A lifter's frame is locked against turning by a plunger that drops into one of the 24.4 mm holes of a disc 12 mm thick, whose top lies 2 mm below the mouth of the plunger's guide. Measured up from that mouth, the guide is reamed to 24 mm for 49 mm, its bore ends at 56 mm, and a 10.2 mm hole leads on to its top at 110 mm, where a ball knob with an M8 thread 18 mm deep rests; a spring of 15 mm outside and 12.6 mm inside diameter fills the last 24 mm of the bore. The disc pushes sideways with 5.6 kN, a hand must draw the plunger clear and feel a firm stop, and 200 a year will work in stone dust.

One turned piece does it all: nose, body, stop collar, stem and thread.

The body is 23.95 mm, a close slide in the 24 mm bore. It reaches 12.5 mm below the guide's mouth, so after the 2 mm gap 10.5 mm of it stands in the disc. The 5.6 kN then gives only 12 MPa in shear. A 1 mm chamfer on the nose helps it find the hole.

The body ends 32 mm up the bore, where the spring sits on it. An 11.5 mm collar inside the spring runs on to 43 mm. Drawn up 13 mm, it meets the bore's end at 56 mm, with the nose 0.5 mm inside the guide and clear of the disc.

The 10 mm stem ends level with the guide's top, and an M8 thread goes on into the knob. Because grit wears the sliding body, I choose 42CrMo4, induction harden and grind the body, and blacken the whole.

The part in CadQuery (millimetres):

```python
"""Turn plunger."""

import cadquery as cq

HOUSING_Z = 69
HOUSING_TOP = 130
PLUNGER = 24
PLUNGER_PLAY = 0.05
PLUNGER_OUT = 12.5
STROKE = 13
STEM = 10
COLLAR = 11.5
LATCH_SPRING = dict(wire=1.2, outer=15, active_coils=4.5, free_length=31, fitted_length=24)
BALL_SCREW = 8
BALL_THREAD_L = 14
TURN_LATCH = dict(guide=110, bore=56, hexagon=(0, HOUSING_TOP - HOUSING_Z), thread=(HOUSING_TOP - HOUSING_Z, 110))


def turned(outline):
    """Revolves an outline of (diameter, z) about Z."""
    return (
        cq.Workplane("XZ")
        .polyline([(d / 2, z) for d, z in outline])
        .close()
        .revolve(360, (0, 0, 0), (0, 1, 0))
    )


def plunger_outline(latch):
    """Nose, body, stop collar, stem, and M8 for the ball."""
    d, tip, back, end = PLUNGER - PLUNGER_PLAY, -PLUNGER_OUT, latch["bore"] - LATCH_SPRING["fitted_length"], latch["guide"]
    stop = latch["bore"] - STROKE
    return [(0, tip), (d - 2, tip), (d, tip + 1), (d, back), (COLLAR + 1.2, back), (COLLAR, back + 0.6), (COLLAR, stop), (STEM, stop), (STEM, end), (6.2, end), (6.2, end + 2),
            (BALL_SCREW, end + 2), (BALL_SCREW, end + BALL_THREAD_L - 1), (BALL_SCREW - 2, end + BALL_THREAD_L), (0, end + BALL_THREAD_L)]


latch = TURN_LATCH

result = turned(plunger_outline(latch))
```
